- The face on which a robot's tools are mounted.
- Tool side: ISO 9409-1-40-4-M6, with a 50 mm pilot, 25 mm recess, four M6 on a 40 mm circle and a 6 mm dowel hole on the same circle.
- Datum: output face of the last reducer; angles from the dowel hole.
- Reducer: 20 mm centring recess, 2.5 mm deep; twelve M3 threads on a 38 mm circle, at 15°, 45° and so on, 6 mm deep.
- Torque: 23 Nm peak. Tools are changed often.
- A 3 mm gauge pin enters from the side at 180°, 3.5 mm ahead of the datum, to set the axis's zero.
- Tool face at most 15 mm ahead of the datum; 600 a year.

The two bolt circles, 38 and 40 mm, almost coincide, so most of the work is fitting them together. The M6 threads take the places at 45° and 135° on both sides, and the dowel hole crowds those at ±15°. That leaves six: ±75°, ±105° and ±165°.

Six M3 screws are enough. At 2.2 kN each and a friction of 0.12 they hold 6 × 2.2 × 0.12 × 19 mm = 30 Nm, against 23. Their heads sink 5 mm deep, below the tool face.

The flange is 12 mm thick, so the M6 threads run their full length and 7 mm stays under the M3 heads. A 2 mm spigot centres it in the reducer.

I turn it from C45 steel, as threads in aluminium would wear with frequent tool changes, and nickel plate it. The gauge hole is 3 mm deep, in the rim opposite the dowel.

The model, in build123d:

```python
"""Tool flange."""

import math
from typing import NamedTuple
from build123d import *

class Cut(NamedTuple):
    """A machined feature, cut from `side`. It opens at `level` on that axis, at `spots` in the other two coordinates.
    A face (oblong) or land (round) takes `depth` of stock off down to the level; all others go `depth` below it."""

    name: str
    kind: str  # face, land, bore, back bore, seat (a fitting bore with a lead-in), slot, groove, arc, sink, chamfer, drill, ream, pin (reamed to its floor), tap, tap through
    side: str
    level: float
    spots: list
    size: float | tuple  # of a groove: width, run and direction; of an arc: width, radius and half its angle
    depth: float
    cored: float = 0  # the diameter or width that is open already
    lean: float = 0  # of a hole from above, toward +x


def ring(pcd, count, start=0.0, centre=(0, 0)):
    turns = [math.radians(start + 360 * k / count) for k in range(count)]
    return [(centre[0] + pcd / 2 * math.cos(t), centre[1] + pcd / 2 * math.sin(t)) for t in turns]


def polar(radius, *turns):
    """Spots at these angles to both sides of +x."""
    return [ring(2 * radius, 1, side)[0] for turn in turns for side in both(turn)]


def both(v):
    return (-v, v)


PITCH = {3: 0.5, 4: 0.7, 5: 0.8, 6: 1.0, 8: 1.25, 10: 1.5, 12: 1.75, 14: 1.5}  # M14 is the fine thread of DIN 906 plugs
TAP_DRILL = {3: 2.5, 4: 3.3, 5: 4.2, 6: 5.0, 8: 6.8, 10: 8.5, 12: 10.2, 14: 12.5}
CLEAR = {3: 3.4, 4: 4.5, 5: 5.5, 6: 6.6, 8: 9, 10: 11, 12: 13}
HEAD = {3: (5.5, 2.5), 4: (7, 3), 5: (8.5, 4), 6: (10, 5), 8: (13, 6), 10: (16, 8), 12: (18, 10)}  # ISO 4762: head, key
SIDES = {"+X": (1, 0, 0), "-X": (-1, 0, 0), "+Y": (0, 1, 0), "-Y": (0, -1, 0), "+Z": (0, 0, 1), "-Z": (0, 0, -1)}
LEAD_IN = 0.5
FIT = 0.04
FLANGE_AT = 97
J6_FACE = 85
TOOL_SCREWS, TOOL_DOWEL, TOOL_PILOT, TOOL_RECESS, TOOL_THREAD = ring(40, 4, 45), ring(40, 1), 50, 25, 6  # ISO 9409-1-40-4-M6
TOOL_FLANGE_SCREWS = polar(19, 75, 105, 165)  # those of the reducer's threads that lie clear of the tool's
J6_ZERO, J6_ZERO_PIN = (62, 88.5), 3  # a gauge with two pins lines this flange up with the wrist's housing, with the axis at 180 degrees: how far ahead of the wrist's centre they enter the housing and this flange, and their diameter; J6_FACE and FLANGE_AT count from there too


def at(side, level, spot=(0, 0), turn=0):
    """The place on the face that looks toward `side`, with z pointing out of it."""
    origin = list(spot)
    origin.insert("XYZ".index(side[1]), level)
    return Plane(tuple(origin), x_dir=(0, 1, 0) if side[1] == "X" else (1, 0, 0), z_dir=SIDES[side]).location * Rot(0, 0, turn)


def turned(profile):
    """Revolves (r, z) corners about z; a third number rounds that corner."""
    with BuildPart() as body:
        with BuildSketch(Plane.XZ) as section:
            Polygon(*[corner[:2] for corner in profile], align=None)
            for r, z, radius in (corner for corner in profile if len(corner) == 3):
                fillet(section.vertices().sort_by_distance((r, z, 0))[0], radius)
        revolve(axis=Axis.Z)
    return body.part


def cut_room(cut):
    """What one cut takes away, with its level on z = 0."""
    if cut.kind in ("face", "slot"):
        w, h = cut.size
        with BuildPart() as room:
            with BuildSketch():
                if cut.kind == "face":
                    RectangleRounded(w, h, 10)
                else:
                    SlotOverall(max(w, h), min(w, h), rotation=90 * (h > w))
            extrude(amount=cut.depth + 0.5 if cut.kind == "face" else -cut.depth)
        return room.part
    if cut.kind in ("groove", "arc"):
        width, run, turn = cut.size
        with BuildPart() as room:
            with BuildSketch():
                if cut.kind == "arc":
                    SlotArc(Edge.make_circle(run, start_angle=-turn, end_angle=turn), width)
                else:
                    with Locations(*ring(run, 1, turn)):
                        SlotCenterToCenter(run, width, rotation=turn)
            extrude(amount=cut.depth, dir=(0, 0, -1))
        return room.part
    r, floor = cut.size / 2, -cut.depth
    if cut.kind == "chamfer":
        return turned([(0, floor - r), (r + cut.depth, 0), (0, 0)])
    if cut.kind == "land":
        return Solid.make_cylinder(r, cut.depth + 0.5)
    if cut.kind == "seat":
        return turned([(0, floor), (r, floor), (r, -LEAD_IN), (r + LEAD_IN, 0), (0, 0)])
    if cut.kind in ("tap", "ream"):
        pilot, end = (TAP_DRILL[cut.size] / 2, floor - 2 * PITCH[cut.size]) if cut.kind == "tap" else (r - 0.1, floor - 0.5)
        return turned([(0, end - 0.6 * pilot), (pilot, end), (pilot, floor), (r, floor), (r, 0), (0, 0)])
    return turned([(0, floor - 0.6 * r * (cut.kind == "drill")), (r, floor), (r, 0), (0, 0)])


def cut_places(cut):
    return [at(cut.side, cut.level, spot) * Rot(0, cut.lean, 0) for spot in cut.spots]


def machine(cuts):
    """Takes the cuts out of the piece that is being built."""
    for cut in cuts:
        room = cut_room(cut)
        with Locations(*cut_places(cut)):
            add(room, mode=Mode.SUBTRACT)


def sunk_screws(side, top, seat, under, spots, d):
    """Counterbored holes for cap screws whose heads bear on the level `seat`."""
    return [Cut("counterbores", "sink", side, top, spots, HEAD[d][0] + 1, abs(top - seat)),
            Cut("screw holes", "drill", side, seat, spots, CLEAR[d], abs(seat - under))]


TOOL_T = FLANGE_AT - J6_FACE
TOOL_R = (TOOL_PILOT - FIT) / 2
TOOL_FLANGE = [(4, -2), (10 - LEAD_IN, -2), (10 - FIT / 2, -1.5), (10 - FIT / 2, 0), (TOOL_R, 0), (TOOL_R, TOOL_T - LEAD_IN), (TOOL_R - LEAD_IN, TOOL_T),
               (TOOL_RECESS / 2 + LEAD_IN, TOOL_T), (TOOL_RECESS / 2, TOOL_T - LEAD_IN), (TOOL_RECESS / 2, TOOL_T - 6), (4, TOOL_T - 6)]
TOOL_FLANGE_CUTS = [
    *sunk_screws("+Z", TOOL_T, TOOL_T - 5, 0, TOOL_FLANGE_SCREWS, 3),
    Cut("tool threads", "tap through", "+Z", TOOL_T, TOOL_SCREWS, TOOL_THREAD, TOOL_T),
    Cut("dowel hole", "ream", "+Z", TOOL_T, TOOL_DOWEL, 6, 7),
    Cut("dowel hole, lead-in", "chamfer", "+Z", TOOL_T, TOOL_DOWEL, 6, LEAD_IN),
    Cut("zero pin hole", "pin", "-X", -TOOL_R, [(0, J6_ZERO[1] - J6_FACE)], J6_ZERO_PIN, 3),
]
profile = TOOL_FLANGE
cuts = TOOL_FLANGE_CUTS

with BuildPart() as piece:
    add(turned(profile))
    machine(cuts)

result = piece.part
```
